A square guard surrounds a drone's propellers, in an upper and a lower ring. This part is one corner of a ring.

All positions are from the rotor's axis, in the ring's plane:

- The propeller sweeps a radius of 266 mm; keep at least 30 mm clear.
- The corner ends at (305, −109) and (−109, 305), in line with the ring's straight sides.
- A 7 mm joining pin enters each end by 20 mm, with an M3 screw across it, normal to the plane, 10 mm from the end.
- Posts stand at (305, −41) and (−41, 305). Their saddles fit a round of 9.5 mm, and an M3 screw runs through each along the post.
- A knock of 50 N toward the propeller must not bend it for good.
- Used outdoors, and replaced when damaged. 160 a year.

Saddles and pins ask for a 9.525 mm tube with a bore just over 7 mm, so I take 6061-T6 with a 1.2 mm wall.

One bend of 305 mm radius about the rotor's axis keeps the gap to the propeller constant, at 305 − 4.8 − 266 = 34 mm. Its outer skin stretches only 4.8 / 305 = 1.6%, so the tube can be bent in its hard temper. Straight tails of 109 mm hold the pins and carry the posts.

Taken as a beam fixed at the posts, about 560 mm apart along the tube, a 50 N knock gives 50 × 560 / 8 = 3,500 N mm. On 58 mm³ that is 60 MPa, well under yield.

The four 3.4 mm holes run normal to the ring's plane, near the neutral axis for such a knock. The part is symmetrical, so one shape fits every corner of both rings.

CAD program (build123d, mm):

```python
"""Ring corner."""

from build123d import *

INCH = 25.4
CLEAR = {2.5: 2.9, 3: 3.4, 4: 4.5, 5: 5.5}
RING = 670  # half the span, to the tube's centre
RING_D, RING_WALL = 3 / 8 * INCH, 1.2
ROTOR = 365  # x and y of the rotor axes
CORNER_R = RING - ROTOR
JOINT = 256  # where the corners plug onto sides and ends
SPLICE_SCREW = 10
POST = 324
STAY_OFFSET = ROTOR - POST
CUT = Mode.SUBTRACT


def cross_hole(d, *places, length=40):
    with Locations(*places):
        Cylinder(d / 2, length, mode=CUT)


def bent(points, radius, d, wall=0):
    """Sweeps a tube or wire along straights and bends of one radius."""
    with BuildLine(mode=Mode.PRIVATE) as path:
        FilletPolyline(*points, radius=radius)
    with BuildSketch(Plane(points[0], z_dir=Vector(points[1]) - Vector(points[0])), mode=Mode.PRIVATE) as section:
        Circle(d / 2)
        if wall:
            Circle(d / 2 - wall, mode=CUT)
    return Solid.sweep(section.sketch.face(), path.wire())


CORNER_PATH = [(CORNER_R, JOINT - ROTOR, 0), (CORNER_R, CORNER_R, 0), (JOINT - ROTOR, CORNER_R, 0)]
CORNER_HOLES = [p for s in (-STAY_OFFSET, JOINT - ROTOR + SPLICE_SCREW) for p in ((CORNER_R, s, 0), (s, CORNER_R, 0))]

with BuildPart() as p:
    add(bent(CORNER_PATH, CORNER_R, RING_D, RING_WALL))
    cross_hole(CLEAR[3], *CORNER_HOLES)

result = p.part
```
